Between charges the open face of a car-charging connector lies in a dirty car boot, and a cover that is pushed on and pulled off by hand has to keep it clean. With the handle's front as datum, the connector's nose is a round collar 63.4 mm across from 0.2 to 3.5 mm, then tapers from 63 to 62.1 mm at its face, 39 mm out, with a flat along its top 24.5 mm above the axis; its hollow face, closed behind, holds about 52 cm³ of air; the handle behind it is 70 mm across. The cover hangs on a tether, whose stud has a 2.8 mm neck parallel to the nose, 36.8 mm below its axis and free from 34.5 to 36.5 mm, with a 4.2 mm barb on the side toward the handle; 20,000 a year, used outdoors in all weathers.

A cover worked by hand every day should need no catch, so this one holds by friction. It is injection moulded in TPU, which stretches over the nose and survives being dropped or trodden on.

The flat on top of the nose leaves a gap under any round cap. The seal is therefore made at the collar, which is round all the way: the bore starts 62.8 mm across on 63.4 mm, a stretch of 0.6 / 62.8 = 1 %. Beyond the collar the bore narrows to 62.0 mm, close to the nose's own taper, so the grip is light there. That taper is also the draft that lets the cap off its core.

Without a vent the cap wouldn't stay fully home. When its mouth closes on the collar it still has 2 mm to go, and would squeeze 6.2 cm³ of air into the 59 cm³ in the connector's face and over the flat: 0.1 N/mm² × 6.2 / 59 × 3,120 mm² = 33 N would push it off, against a grip of some 23 N (TPU of 25 N/mm², friction 0.5). So the bore has a groove 1 mm wide and 0.5 mm deep along its top, from the mouth to 5 mm from the handle's front, where it opens over the flat. With 6 N of push on the air, it escapes in about half a second. The groove stays open: it keeps out grit coarser than 0.5 mm, but not fine sand or dust, nor water if the connector lies in it.

A square inner edge at the mouth would catch on the collar's shoulder, which stands 0.3 mm proud of the bore. A 1 mm chamfer leads the mouth over it, and leaves 1.7 mm of seal on the collar.

The 2.7 mm end wall stops against the nose's face, with the mouth still 0.8 mm short of the handle. The side wall is about 3.2 mm, and at 69.2 mm outside the cap nearly continues the handle's line.

For the tether an eye 2 mm thick stands out below, with a 2.8 mm hole. The stud's barb is pushed through it and spreads behind.

The model, in FreeCAD:

```python
"""Dust cap."""

import math

import FreeCAD as App
import Part
from FreeCAD import Vector

NOSE_D = 63
NOSE_L = 39
CAP_R, CAP_L, TETHER_Z = 34.6, NOSE_L + 2.7, 38
TETHER_T = 3
EYE_Y = -36.8
EYE_T = 2
STUD_D = 2.8
EYE_Z = TETHER_Z - TETHER_T / 2 - EYE_T


def turned(profile, *rounds):
    """A body about z from (r, z) corners; rounds are (corner number, radius)."""
    points = [Vector(r, 0, z) for r, z in profile]
    radii = dict(rounds)
    edges = []
    start = last = points[0]
    for i in range(1, len(points)):
        corner = points[i]
        if i not in radii:
            edges.append(Part.LineSegment(last, corner).toShape())
            last = corner
            continue
        radius = radii[i]
        back = (points[i - 1] - corner).normalize()
        ahead = (points[(i + 1) % len(points)] - corner).normalize()
        half = back.getAngle(ahead) / 2
        reach = radius / math.tan(half)
        middle = corner + (back + ahead).normalize() * (radius / math.sin(half) - radius)
        arc_start, arc_end = corner + back * reach, corner + ahead * reach
        edges.append(Part.LineSegment(last, arc_start).toShape())
        edges.append(Part.Arc(arc_start, middle, arc_end).toShape())
        last = arc_end
    edges.append(Part.LineSegment(last, start).toShape())
    section = Part.Face(Part.Wire(edges))
    return section.revolve(Vector(0, 0, 0), Vector(0, 0, 1), 360)


cap = turned([(0, CAP_L), (CAP_R - 1.5, CAP_L), (CAP_R - 0.3, 30), (CAP_R, 0.8), (NOSE_D / 2 + 0.9, 0.8), (NOSE_D / 2 - 0.1, 1.8), (NOSE_D / 2 - 0.5, NOSE_L), (0, NOSE_L)], (1, 2.5), (2, 60))

# vent along the top of the bore, from the mouth to over the nose's flat
cap = cap.cut(Part.makeBox(1, 1, 5, Vector(-0.5, NOSE_D / 2 - 0.6, 0)))

# eye for the tether
eye = Part.makeBox(6.5, 8, EYE_T, Vector(-6.5 / 2, EYE_Y - 8 / 2, EYE_Z))
eye = eye.makeFillet(1, [e for e in eye.Edges if abs(e.Length - EYE_T) < 1e-6])
eye = eye.cut(Part.makeCylinder(STUD_D / 2, EYE_T + 2, Vector(0, EYE_Y, EYE_Z - 1)))

result = cap.fuse(eye).removeSplitter()
Part.show(result)
```
